This is the lower jaw of a full-size humanoid's head: a visible part that swings 25° open. Use the pivot axis at the head's middle plane as datum, x left, y back, z up.

The head's pivot tube ends at x ±43.7. From each end a fixed 4 mm pin sticks out to x ±52, and the jaw turns on these. Two cheek rods, 4 mm thick and centred at x ±42, work it at y −66, z −34. They turn on 3 mm headed grooved pins, 12 mm long, fixed in the jaw. With the mouth shut, the rods together push with up to 36 N, which gives 2.2 N·m about the pivot. Towards 25° their crank nears its dead centre, and they can push with up to 157 N, or 6.1 N·m.

Below the pivot, the neck's two front rod ends stand at y −20, z −60 and reach out to x ±42.4. They stay behind when the head turns, up to 90° each way about an upright axis at y 18.

A separate row of teeth is glued on at z −42; its base is an arch about 61 mm wide with its front at y −110. The chin should reach about z −78 and y −111 to suit the face. The throat stays open behind. We make 20 a year.

The jaw is mostly a visible shape with a few exact points, so it is a laser-sintered PA12 shell. The wall is 3 mm, closed under the chin by a floor of 2.4 mm and open at the throat.

A 3 mm shelf under z −42 gives the teeth a flat gluing face and stiffens the shell's upper edge. On each side a 4 mm strip rises to the pivot and ends in a 29 mm boss, 8 mm wide. The boss starts at x 44, which leaves 0.3 mm beside the head's tube, and its 4.3 mm bore runs freely on the pin.

Strips that ran low and straight back would pass 1.6 mm outside the neck's rod ends with the head straight, but strike them from about 14° open with the head turned. The outer corners of the rod ends, with their 5.5 mm screw heads, lie √(42.4² + 40.8²) = 58.8 mm from the upright axis at y 18. The neck's rods, which hang from these ends, reach 59.5 mm from it at the height of the opened chin's floor. So each strip rises from a narrow foot, which at 25° open stays over 61 mm from that axis, and then passes above the rod ends. The shell and the shelf are cut away behind to a radius of 61 mm, which leaves 61 − 59.5 = 1.5 mm. On an upright neck the jaw so swings its full 25° however far the head is turned.

It can't when the neck nods forward or tilts sideways, as the neck's rods then lean into the shell. With the neck nodded 30° and the mouth 25° open, a rod reaches out to about x 35, where the shell's inner face is at about x 29. The designer of the head's control is asked to hold the mouth to 10° unless the neck is upright. That spares the parts, but the full swing stays unmet in those poses.

Each rod puts 18 N on the jaw when it is shut, and up to 78 N at full opening. Lugs behind the lip take their pins in holes printed at 2.7 mm and drilled to 3 mm, and end at x ±39.8, just inside the rods. The 78 N act 5.1 mm out from the lug's middle and load the edge of its 5.8 mm long hole to about 28 MPa, against some 48 MPa for PA12. A press fit would need holes 0.02 mm under size. Sintering can't hold that, and grooved pins don't need it: the edges of their grooves stand about 0.1 mm proud and grip in a plain 3 mm hole. Grooves 0.8 mm deep divide the chin into panels.

The model, in CadQuery:

```python
"""Jaw. The origin is on the head's middle plane, 54 above the pivot axis; x is left, y back, z up."""

import math
import cadquery as cq

WALL = 2.5
SEAM_WIDTH, SEAM_DEPTH = 1.2, 0.8
PLAY = 0.3  # between printed pieces that move
PIN_HOLE = 2.7  # as printed; drilled to 3 for the grooved pins
JAW_ROWS = [(-132, -32, 32, -103, 30, 2.3), (-125, -39, 39, -110, 40, 2.4), (-110, -43, 43, -111, 50, 2.3), (-96, -46, 46, -111, 56, 2.2)]
JAW_PIVOT, JAW_PIN = (0, -54), (-66, -88)
JAW_ROD_X = 42
JAW_OPEN = 25  # degrees
NECK_Y, NECK_ROOM = 18, 61  # upright axis on which the head turns, and the radius kept free round it for the neck's rods


def block(x0, x1, y0, y1, z0, z1):
    return cq.Workplane("XY", origin=(x0, y0, z0)).box(x1 - x0, y1 - y0, z1 - z0, centered=False)


def rod(a, b, d):
    a, b = cq.Vector(a), cq.Vector(b)
    return cq.Workplane(obj=cq.Solid.makeCylinder(d / 2, (b - a).Length, a, b - a))


def prism(plane, corners, start, end):
    """An outline through corners (u, v) or (u, v, radius), extruded along the plane's normal."""
    spots = [cq.Vector(c[0], c[1]) for c in corners]
    outline = cq.Workplane(plane).workplane(offset=start)
    for k, (corner, p) in enumerate(zip(corners, spots)):
        radius = corner[2] if len(corner) > 2 else 0
        a, b = (spots[k - 1] - p).normalized(), (spots[(k + 1) % len(spots)] - p).normalized()
        half = math.acos(max(-1, min(1, a.dot(b)))) / 2
        first = p + a * (radius / math.tan(half)) if radius else p
        outline = outline.lineTo(first.x, first.y) if k else outline.moveTo(first.x, first.y)
        if radius:
            middle = p + (a + b).normalized() * (radius / math.sin(half) - radius)
            last = p + b * (radius / math.tan(half))
            outline = outline.threePointArc((middle.x, middle.y), (last.x, last.y))
    return outline.close().extrude(end - start)


def oblong(u0, u1, v0, v1, radius):
    return [(u0, v0, radius), (u1, v0, radius), (u1, v1, radius), (u0, v1, radius)]


def front_seam(a, b, back):
    """A straight seam from a to b (x, z), cut from the front as far as back."""
    a, b = cq.Vector(*a), cq.Vector(*b)
    side = cq.Vector(0, 0, 1).cross((b - a).normalized()) * (SEAM_WIDTH / 2)
    corners = [(p.x, p.y) for p in (a + side, b + side, b - side, a - side)]
    return cq.Workplane("XZ", origin=(0, back, 0)).polyline(corners).close().extrude(150 + back)


def level_seam(z):
    return block(-160, 160, -160, 160, z - SEAM_WIDTH / 2, z + SEAM_WIDTH / 2)


def polar(radius, angle):
    return radius * math.cos(math.radians(angle)), radius * math.sin(math.radians(angle))


def section(z, x0, x1, y0, y1, n):
    """A skin's outline at one height."""
    x, y, edges = (x0 + x1) / 2, (y0 + y1) / 2, []
    for half, depth in (((x1 - x0) / 2, y1 - y), ((x0 - x1) / 2, y0 - y)):
        spots = []
        for c, s in [polar(1, 15 * k) for k in range(13)]:
            r = (abs(c) ** n + abs(s) ** n) ** (1 / n)
            spots.append(cq.Vector(x + half * c / r, y + depth * s / r, z))
        tangents = [cq.Vector(0, depth * math.pi / 12, 0), cq.Vector(0, -depth * math.pi / 12, 0)]
        edges.append(cq.Edge.makeSpline(spots, tangents=tangents, parameters=list(range(13)), scale=False))
    return cq.Wire.assembleEdges(edges)


def evened(rows, count):
    """Rows at even steps on curves that pass through the given ones without overshoot."""
    steps = [math.hypot(b[0] - a[0], max(abs(v - u) for u, v in zip(a[1:5], b[1:5]))) for a, b in zip(rows, rows[1:])]
    rates = [[(v - u) / h for u, v in zip(a, b)] for a, b, h in zip(rows, rows[1:], steps)]
    slopes = [rates[0], *([2 * p * q / (p + q) if p * q > 0 else 0 for p, q in zip(a, b)] for a, b in zip(rates, rates[1:])), rates[-1]]
    even = []
    for i in range(count):
        s, k = i * sum(steps) / (count - 1), 0
        while k < len(steps) - 1 and s > steps[k]:
            s, k = s - steps[k], k + 1
        t, h = s / steps[k], steps[k]
        even.append([(1 + 2 * t) * (1 - t) ** 2 * a + t * (1 - t) ** 2 * h * p + t * t * (3 - 2 * t) * b + t * t * (t - 1) * h * q for a, b, p, q in zip(rows[k], rows[k + 1], slopes[k], slopes[k + 1])])
    return even


def skin(rows, inset=0.0, shut=()):
    """A loft through rows, inset under their surface. Inset by WALL or more, it runs past its ends, but for those in shut (0, -1)."""
    rows, sections = evened(rows, 2 * len(rows)), []
    for k, row in enumerate(rows):
        below, above = rows[max(k - 1, 0)], rows[min(k + 1, len(rows) - 1)]
        flare = [(above[i] - below[i]) / (above[0] - below[0]) * (-1) ** i for i in range(1, 5)]
        rise = inset * math.sin(math.atan(sum(flare) / 4))
        if k == 0 and 0 not in shut or k == len(rows) - 1 and -1 not in shut:
            rise = (1 if k else -1) * (inset >= WALL)
        sides = [row[i] + (-1) ** i * (s * rise - inset * math.hypot(1, s)) for i, s in enumerate(flare, 1)]
        sections.append(section(row[0] + rise, *sides, row[5]))
    return cq.Workplane(obj=cq.Solid.makeLoft(sections))


y, z = JAW_PIVOT

# a solid skin with grooves where the seams cross it
seams = [front_seam((x, -90), (x * 1.1, -124), -60) for x in (-26, -14, 14, 26)]
seams += [level_seam(-123.5)]
seams += [rod((x, -130, -118), (x, -60, -118), 4) for x in (-15.5, 15.5)]
jaw = skin(JAW_ROWS)
for seam in seams:
    jaw = jaw.cut(seam, clean=False)
jaw = jaw.union(skin(JAW_ROWS, SEAM_DEPTH, shut=[0]), clean=False)

jaw = jaw.cut(skin(JAW_ROWS, 3, shut=[0]), clean=False)
jaw = jaw.union(block(-60, 60, -120, -60, -99, -90).intersect(skin(JAW_ROWS, 1.5), clean=False), clean=False)
jaw = jaw.intersect(prism("YZ", [(-120, -140), (-79, -133, 20), (-47, -112.5, 4), (-56, -90), (-120, -90)], -60, 60), clean=False)

# the neck's room, as it lies to the open jaw
neck = rod((0, NECK_Y, -130), (0, NECK_Y, -50), 2 * NECK_ROOM)
jaw = jaw.cut(neck.rotate((0, 0, 0), (1, 0, 0), -JAW_OPEN).translate((0, y, z)), clean=False)

for s in (-1, 1):
    arm = prism("YZ", [(-57, -84, 4), (-57, -106, 2), (-52, -106), (-46, -91, 12), (y + 11, z - 4), (y - 10, z + 6)], s * 44, s * 48)
    boss = (
        cq.Workplane(cq.Plane(origin=(s * 44, y, z), xDir=(0, 0, -s), normal=(s, 0, 0)))
        .circle(29 / 2)
        .extrude(8)
        .faces(">X" if s > 0 else "<X")
        .edges()
        .fillet(3)
    )
    lug = prism("YZ", oblong(JAW_PIN[0] - 4, JAW_PIN[0] + 4, -98, JAW_PIN[1] + 4, 1.5), s * (JAW_ROD_X - 8), s * (JAW_ROD_X - 2.2))
    web = prism("XY", [(s * 36.5, -72), (s * 41, -54.5), (s * 44.5, -52), (s * 48, -52)], -105, -97)
    for piece in (arm, boss, lug, web):
        jaw = jaw.union(piece, clean=False)
    jaw = jaw.cut(rod((s * 30, *JAW_PIN), (s * 45, *JAW_PIN), PIN_HOLE), clean=False)

jaw = jaw.cut(rod((-60, y, z), (60, y, z), 4 + PLAY), clean=False)

result = jaw
```
